We need the body of a screw jack's gearbox, 2,000 a year. Datum: screw axis upright at x = y = 0, machine frame at z = 0.

- Frame: M12 bolts at x ±45, y 50 and -85.
- Wheel: 72.5 mm across, 18 wide, centred at z 48.
- Lower bearing cup: 68 mm outside, resting on a 1 mm shim whose underside is at z 19; 60 mm free beneath. A 62 x 7 sealing plug closes the bottom.
- Cover: M80x2 thread from z 63 to 80.5, then an O-ring pilot for an 81 mm bore. Its 98 mm flange starts at z 94.
- Worm: 29 mm across, along x at y -45, z 48. Its 40 mm bearings lie between x ±32 and ±45.25. The 64 mm end caps seat at x ±51, each on three M5 screws on a 52 mm circle, one on top, reaching 7.5 mm in.
- M6x1 ports: grease in at the worm, out high behind the wheel.

It carries 45 kN up or down on the screw axis and 3 kN along the worm, in dusty workshops.

The upward 45 kN pulls on the cover thread and bends the foot, so I choose ductile iron. Two crossing rooms inside a shaped body suit sand casting with one core. The mould parts on x = 0, and the outside has 1° of draft.

The wheel chamber is 82 mm inside a 98 mm body, leaving 8 mm of wall. The body stops at z 93, 1 mm short of the cover's flange. The foot is 165 x 120 x 13 mm, centred at y -17.5 between the bolts. The rear pair takes 85/135 of an upward load, 14.2 kN a bolt, on spot faces that leave 10.5 mm of iron. A 10 mm gusset ties the front of the foot to the worm barrel.

The 40 mm worm bore runs straight through in one cut, so both bearing seats line up. Between them the cored tunnel widens to 47 mm. The cutter for the cap faces needs 80 mm, so it scallops the foot. Sole and top carry 3 mm of machining stock.

The model, in CadQuery:

```python
"""Housing."""

from math import cos, radians, sin, sqrt, tan
import cadquery as cq

DRAFT, STOCK, BLEND, EDGE_R, SMALL_R = 1, 3, 3, 2, 1.5  # of the casting
BREAK = 0.5
FOOT_W, FOOT_L, FOOT_T, FOOT_R, FOOT_Y = 120, 165, 13, 15, -17.5
BOLT_X, BOLT_Y, BOLT_D, FACING_D, FACING_Z = 90, 135, 13.5, 24, 10.5  # ISO 273 holes for four M12 bolts
BODY_D, BODY_H, NECK_BLEND, NECK_SLOPE = 98, 93, 6, 20
CENTRES, WORM_Z = 45, 48
BARREL_D, BARREL_X, PEDESTAL_Y, SCALLOP_D = 66, 51, -64, 80
PAD_FRONT, PAD_BACK, PAD_TOP = -15, 25, 89
GUSSET_T, GUSSET_TOE, GUSSET_Y, GUSSET_Z = 10, -98, -77, 35
FLUTE_ANGLES, FLUTE_X, FLUTE_R, FLUTE_END_R, FLUTE_DEPTH = (10, 25, 55, 70), 15, 4, 4.9, 1.3
BOSS_D = 13
BOSS_Y = -79.5
NIPPLE_M = 6
VALVE_Y, VALVE_Z = 50.5, 60  # relief valve, high in the back of the wheel chamber
CHAMBER_D, FLOOR_Z, CHAMBER_TOP = 82, 33, 68
TUNNEL_D, TUNNEL_X, TUNNEL_SHIFT = 47, 30, 2.5  # set forward, so that the worm swings out of mesh with its cones on
PLUG_D = 62
PLUG_SEAT = 7.5
WHEEL_W = 18
WORM_BEARING_D = 40  # 30203, C 23.4 kN, C0 18.6 kN
THRUST_BEARING_D, THRUST_BEARING_W = 68, 19  # 32008 X, C 64.7 kN, C0 71 kN: 15 km of lift at the jack's rated 30 kN
THRUST_Z = WHEEL_W / 2 + THRUST_BEARING_W
ABUTMENT_D = 60
WHEEL_SHIM_T = 1
CAP_M = 5
CAP_SCREWS = 3
CAP_CIRCLE = 52
CAP_TAP_DRILL = 4.2
CAP_TAP_DEPTH = 9
CAP_DRILL_DEPTH = 12
COVER_M = 80
PILOT_D = 81
PILOT_H = 10
WORM_AXIS = cq.Plane(origin=(0, -CENTRES, WORM_Z), xDir=(0, 0, -1), normal=(1, 0, 0))
BARREL_ENDS = [cq.Plane(origin=(x * BARREL_X, -CENTRES, WORM_Z), xDir=(0, 0, -1), normal=(x, 0, 0)) for x in (1, -1)]
NIPPLE_SEAT = cq.Plane(origin=(0, BOSS_Y, WORM_Z), xDir=(1, 0, 0), normal=(0, -1, 0))
VALVE_SEAT = cq.Plane(origin=(0, VALVE_Y, VALVE_Z), xDir=(1, 0, 0), normal=(0, 1, 0))


def turned(outline):
    """Revolves a half section of (diameter, z) points about Z."""
    return cq.Workplane("XZ").polyline([(d / 2, z) for d, z in outline]).close().revolve()


def drafted(sketch, length):
    """Draws a sketch on the parting out along X, with draft."""
    return cq.Workplane("YZ").placeSketch(sketch).extrude(length, taper=DRAFT)


def drafted_top(z):
    return cq.Plane(origin=(0, 0, z), xDir=(0, 1, 0), normal=(tan(radians(DRAFT)), 0, 1))


def above(plane):
    """A block that fills the space on the upper side of a plane."""
    return cq.Workplane(plane).rect(4 * BODY_D, 4 * BODY_D).extrude(2 * BODY_D)


def off_parting(edge):
    return edge.positionAt(0.5).x > 0.1


def blended(body, part, radius):
    """Joins a part to the body and fillets the edges where they meet."""
    old = cq.Compound.makeCompound(body.edges().vals() + part.edges().vals())

    def is_joint(edge):
        middle = cq.Vertex.makeVertex(*edge.positionAt(0.5).toTuple())
        return off_parting(edge) and middle.distance(old) > 0.01

    return body.union(part).edges().filter(is_joint).fillet(radius)


def at_seats(diameter):
    """Cylinders that go in from the seats of grease nipple and relief valve."""
    nipple = cq.Workplane(NIPPLE_SEAT).circle(diameter / 2).extrude(-BOSS_D)
    valve = cq.Workplane(VALVE_SEAT).circle(diameter / 2).extrude(-BOSS_D)
    return nipple.union(valve)


def chamber_wall():
    return cq.Workplane("XY").circle(BODY_D / 2).extrude(BODY_H + STOCK)


def foot():
    return (
        cq.Workplane("YZ")
        .center(FOOT_Y, (FOOT_T - STOCK) / 2)
        .rect(FOOT_L, FOOT_T + STOCK)
        .extrude(FOOT_W / 2, taper=DRAFT)
        .faces(">X").edges("|Z").fillet(FOOT_R)
        .faces(">Z").edges().filter(off_parting).fillet(EDGE_R)
    )


def gusset():
    web = (
        cq.Sketch()
        .polygon([
            (GUSSET_TOE, 0), (-CENTRES, 0), (-CENTRES, GUSSET_Z), (GUSSET_Y, GUSSET_Z),
            (GUSSET_TOE, FOOT_T - BLEND), (GUSSET_TOE, 0),
        ])
        .vertices(cq.NearestToPointSelector((GUSSET_Y, GUSSET_Z, 0)))
        .fillet(BLEND)
        .reset()
    )
    return drafted(web, GUSSET_T / 2).faces(">X").edges().fillet(SMALL_R)


def side_pad():
    """The flat that carries the rating label."""
    lean = BARREL_X * tan(radians(DRAFT))
    plan = (
        cq.Sketch()
        .polygon([
            (0, PAD_FRONT - lean), (BARREL_X, PAD_FRONT), (BARREL_X, PAD_BACK),
            (0, PAD_BACK + lean), (0, PAD_FRONT - lean),
        ])
        .vertices(cq.NearestToPointSelector((BARREL_X, PAD_BACK, 0)))
        .fillet(EDGE_R)
        .reset()
        .circle(BODY_D / 2)
        .clean()
        .reset()
        .vertices(">Y")
        .fillet(NECK_BLEND)
        .reset()
    )
    return cq.Workplane("XY").placeSketch(plan).extrude(BODY_H).cut(above(drafted_top(PAD_TOP)))


def barrel():
    """The worm barrel on its pedestal, blended into the front of the wheel chamber."""
    slope = radians(NECK_SLOPE)
    radius = BARREL_D / 2
    neck = (-CENTRES + radius * sin(slope), WORM_Z + radius * cos(slope))
    neck_end = (neck[0] + BODY_D * cos(slope), neck[1] - BODY_D * sin(slope))
    pedestal_top = (PEDESTAL_Y, WORM_Z - sqrt(radius**2 - (PEDESTAL_Y + CENTRES) ** 2))
    section = (
        cq.Sketch()
        .segment((PEDESTAL_Y, 0), (BODY_D, 0))
        .segment(neck_end)
        .segment(neck)
        .arc((-CENTRES - radius, WORM_Z), pedestal_top)
        .close()
        .assemble()
        .reset()
        .vertices(cq.NearestToPointSelector((*pedestal_top, 0)))
        .fillet(BLEND)
        .reset()
    )
    front = cq.Workplane("XY").box(BARREL_X, 2 * BODY_D, 2 * BODY_H, centered=False).translate((0, -2 * BODY_D, -STOCK))
    return (
        drafted(section, FOOT_W / 2)
        .union(chamber_wall())
        .intersect(above("YZ"))
        .edges("%ELLIPSE").edges(">Z").fillet(NECK_BLEND)
        .intersect(front)
    )


def casting():
    """The housing's outside as cast, with stock on sole and top."""
    body = barrel().union(chamber_wall()).union(side_pad())
    body = blended(body, at_seats(BOSS_D), 1)
    body = body.intersect(above("YZ")).cut(above(drafted_top(BODY_H + STOCK)))
    body = blended(body, foot(), BLEND)
    body = blended(body, gusset(), EDGE_R)
    # Cooling flutes, which widen toward the barrel's end
    flute = cq.Solid.makeCone(FLUTE_R, FLUTE_END_R, FOOT_W / 2 - FLUTE_X)
    for angle in FLUTE_ANGLES:
        place = (
            WORM_AXIS.location
            * cq.Location((0, 0, FLUTE_X), (0, 0, 1), 270 - angle)
            * cq.Location((BARREL_D / 2 + FLUTE_R - FLUTE_DEPTH, 0, 0))
        )
        body = body.cut(cq.Workplane(obj=flute.moved(place)))
    return body.mirror("YZ", union=True)


def rooms():
    """The cored wheel chamber and worm tunnel"""
    chamber = (
        cq.Workplane("XY", origin=(0, 0, FLOOR_Z))
        .circle(CHAMBER_D / 2)
        .extrude(CHAMBER_TOP - FLOOR_Z)
        .edges("%CIRCLE").fillet(BLEND)
    )
    tunnel = (
        cq.Workplane(WORM_AXIS)
        .workplane(offset=-TUNNEL_X)
        .center(0, -TUNNEL_SHIFT)
        .circle(TUNNEL_D / 2)
        .extrude(2 * TUNNEL_X)
        .edges("%CIRCLE").fillet(BLEND)
    )
    return chamber.union(tunnel)


THREAD_Z, THRUST_SEAT = CHAMBER_TOP - BLEND, WORM_Z - THRUST_Z - WHEEL_SHIM_T
HOUSING_PILOT = [(PILOT_D + 1.5, BODY_H), (PILOT_D, BODY_H - 2), (PILOT_D, BODY_H - PILOT_H)]
HOUSING_THREAD = [(COVER_M, BODY_H - PILOT_H), (COVER_M, THREAD_Z)]
HOUSING_SEAT = [(THRUST_BEARING_D + 2, FLOOR_Z + 1), (THRUST_BEARING_D, FLOOR_Z - 2), (THRUST_BEARING_D, THRUST_SEAT),
                (ABUTMENT_D, THRUST_SEAT), (ABUTMENT_D, PLUG_SEAT - 1)]
HOUSING_PLUG = [(PLUG_D, PLUG_SEAT), (PLUG_D, BREAK), (PLUG_D + 2 * BREAK, 0)]

housing = casting().intersect(cq.Workplane("XY").box(2 * FOOT_L, 2 * FOOT_L, BODY_H, centered=(True, True, False)))

# Rooms, plug seat and worm bearing seats
housing = (
    housing.cut(rooms())
    .cut(turned([(0, BODY_H), *HOUSING_PILOT, *HOUSING_THREAD, *HOUSING_SEAT, (0, PLUG_SEAT - 1)]))
    .cut(turned([(0, PLUG_SEAT), *HOUSING_PLUG, (0, 0)]))
    .cut(cq.Workplane(WORM_AXIS).workplane(offset=-FOOT_W / 2).circle(WORM_BEARING_D / 2).extrude(FOOT_W))
)

# Cap faces, whose cutter scallops the foot, and their tapped holes
for end in BARREL_ENDS:
    scallop = cq.Workplane(end).circle(SCALLOP_D / 2).extrude(FOOT_W / 2)
    housing = housing.cut(scallop)
    for diameter, depth in ((CAP_M, CAP_TAP_DEPTH), (CAP_TAP_DRILL, CAP_DRILL_DEPTH)):
        # about the worm's axis, the first on top
        holes = cq.Workplane(end).polarArray(CAP_CIRCLE / 2, 180, 360, CAP_SCREWS).circle(diameter / 2).extrude(-depth)
        housing = housing.cut(holes)

# Bolt holes with spot faces
for diameter, height in ((FACING_D, FOOT_T - FACING_Z), (BOLT_D, -FACING_Z)):
    holes = (
        cq.Workplane("XY", origin=(0, FOOT_Y, FACING_Z))
        .rarray(BOLT_X, BOLT_Y, 2, 2)
        .circle(diameter / 2)
        .extrude(height)
    )
    housing = housing.cut(holes)

# Grease goes in at the worm, and the surplus leaves behind the wheel
housing = housing.cut(at_seats(NIPPLE_M))

result = housing
```
